The front coil heads of a 200 V motor lie close to an aluminium bracket. This part keeps the two apart, and also stops the stator from creeping forward. 20,000 a year, class F winding, flame-retardant.

Distances run forward from the stator's front face; radii from the axis.
- Coil heads: radius 17.4 to 24.7, up to 7.1 high. Their outer faces are flat: 23.95 from the axis in the middle, 24.7 at the corners.
- Stator face free to stand on: radius 16 to 17.3, and 25.3 to 27.5.
- Bracket spigot: a ring 52.1 inside and 54.88 outside, its end at 6.0.
- Bracket hub: reaches back to 2.2, where it is 31.6 across; it widens forward to 32.3 at 8.2.
- Bracket ribs between hub and spigot: nearest point at 9.3.
- Housing bore: 54.92.

It is put in from the front and held by the winding's varnish.

An annular trough, open toward the stator, covers the coils on three sides. It is moulded in PA6-GF30 V0 with walls of about 0.9.

Its floor lies from 7.3 to 8.2 ahead of the stator, 0.2 over the tallest coil and 1.1 short of the ribs. The inner wall has a bore of 32.7, opening slightly toward the front, which clears the hub by 0.3 or more, and stands on the tooth shoes. The outer wall stands on the yoke from radius 25.4 to 26.3.

A flange at 5.7 reaches out behind the spigot with 0.3 of play. If the stator moves forward, the yoke pushes the outer wall, the flange meets the spigot, and the motion ends there. Ahead of the flange the trough fits inside the spigot with 0.2 a side.

The flange clears the housing's bore by only 0.16, so it has a flat set 0.5 back where the gate's stub can stand.

CAD program (build123d, mm):

```python
"""Coil cover. A trough between the front coil heads and the bracket. Its flange, behind the spigot, is the stator's stop toward the front.

Z = 0 is the front of the trough's floor, 8.2 ahead of the stator's face; +Z runs back toward the stator.
STACK_AT and SHIELD_AT are distances behind the motor's mounting face.
"""

import math
from build123d import *

FLANGE_T = 5.5
SPIGOT_H = 2.5
FRONT_SPIGOT_BORE = 52.1
DRAFT, MOULD_R, MOULD_PLAY = 1, 0.6, 0.2
GATE_SINK = 0.5  # a gate in a close fit stands on a face that is set back by the height of its vestige
STACK_AT = 14
STATOR_D = 55
SLOT_FLOOR = 24.4
SHIELD_AT, SHIELD_WALL, SHIELD_BORE, SHIELD_PLAY = 5.8, 0.9, 32.7, 0.3  # the cover over the front coil heads


def slope(degrees):
    return math.tan(math.radians(degrees))


def rounded_outline(points):
    """A face through (x, y, corner radius) points."""
    with BuildSketch(mode=Mode.PRIVATE) as outline:
        with BuildLine():
            Polyline([p[:2] for p in points], close=True)
        make_face()
        for x, y, radius in points:
            if radius:
                fillet(outline.vertices().sort_by_distance((x, y, 0))[0], radius)
    return outline.sketch


def turned(points):
    """A body of revolution about Z through (radius, z) or (radius, z, corner radius) points."""
    with BuildPart(mode=Mode.PRIVATE) as body:
        revolve(Plane.XZ * rounded_outline([(*p, 0)[:3] for p in points]).face(), Axis.Z)
    return body.part


SHIELD_L, SHIELD_STOP = STACK_AT - SHIELD_AT, FLANGE_T + SPIGOT_H + SHIELD_PLAY - SHIELD_AT
SHIELD_FLAT = STATOR_D / 2 - MOULD_PLAY - GATE_SINK

lean, bore, rim = SHIELD_L * slope(DRAFT * 0.8), SHIELD_BORE / 2, STATOR_D / 2 - MOULD_PLAY
pilot, room, wall = FRONT_SPIGOT_BORE / 2 - MOULD_PLAY, SLOT_FLOOR + 1, SHIELD_WALL
with BuildPart() as cover:
    add(turned([(bore + lean, 0), (pilot - 0.45, 0, MOULD_R), (pilot, SHIELD_STOP), (rim, SHIELD_STOP), (rim, SHIELD_STOP + SHIELD_WALL),
                (room + wall + lean, SHIELD_STOP + SHIELD_WALL, MOULD_R / 2), (room + wall, SHIELD_L), (room, SHIELD_L), (room - lean, SHIELD_STOP + SHIELD_WALL, 1),
                (pilot - 1.25, SHIELD_WALL, MOULD_R), (bore + wall + lean, SHIELD_WALL, MOULD_R), (bore + wall, SHIELD_L), (bore, SHIELD_L)]))
    split(bisect_by=Plane.XZ.offset(SHIELD_FLAT), keep=Keep.BOTTOM)  # the gate's flat on the flange

result = cover.part
```
